Each side of a tracked slope mower needs a lengthwise member that joins its road axles to the hull; 600 are needed a year. Measured from the middle of its length, four 35 mm axle bars cross beneath it at 142 and 427 mm each way, their tops 60.3 mm below the hull's shelf plate, from which it hangs; the wheel hubs leave 50 mm between them. Moving guide teeth pass in front on a line from 501 mm ahead at the shelf to 475 mm at the axle tops, and behind at 510 and 478 mm, and one axle may have to take half the mower's weight, 1.8 kN, in mud and wet grass.

The beam has to fill 60.3 mm between shelf and axles and stay inside 50 mm of width. S235 box tube of 60.3 x 44.45 x 2.5 mm would do both, with 2.8 mm to each hub, but it is not a stock size. I use stock S235 tube of 60 x 40 x 2.5 mm, which needs only sawing: it leaves 5 mm to each hub, and the welds to the axles bridge the 0.3 mm that it lacks in height. Its section modulus is about 7.4 cm³, against 8.2 cm³ for the larger tube. Even if it had to span the 854 mm between the outer axles alone, 1.8 kN in the middle would give 1.8 x 854 / 4 = 384 N m, or 52 MPa.

It is 944 mm long, 45 mm past the outer axles. A square front end would leave the guide teeth under 3 mm at its lower corner. I saw it at 23°, along their path, which leaves 26 mm. The lower edge still reaches 446 mm, just past the front axle bar, so that bar keeps its full seat. The rear end can stay square, with 5 mm to the teeth.

The model, in CadQuery:

```python
"""Track beam."""

import math
import cadquery as cq

BEAM_W, BEAM_WALL, BEAM_L = 40, 2.5, 944
BEAM_H = 60  # stock tube; the welds to the axles bridge the last 0.3
BEAM_BEVEL = 23


def box_tube(w, h, wall, length):
    outer = cq.Workplane("XY").box(length, w, h).edges("|X").fillet(1.5 * wall)
    bore = cq.Workplane("XY").box(length, w - 2 * wall, h - 2 * wall).edges("|X").fillet(0.5 * wall)
    return outer.cut(bore)


def make_track_beam():
    tube = box_tube(BEAM_W, BEAM_H, BEAM_WALL, BEAM_L)
    # the bevel runs through the top edge of the +X end and shortens the underside
    slope = math.tan(math.radians(BEAM_BEVEL))
    bevel = (
        cq.Workplane("XZ")
        .polyline([
            (BEAM_L / 2 + slope * BEAM_H / 2, BEAM_H),
            (BEAM_L / 2 - slope * BEAM_H * 1.5, -BEAM_H),
            (BEAM_L / 2 + BEAM_H, -BEAM_H),
            (BEAM_L / 2 + BEAM_H, BEAM_H),
        ])
        .close()
        .extrude(BEAM_W, both=True)
    )
    return tube.cut(bevel)


result = make_track_beam()
```
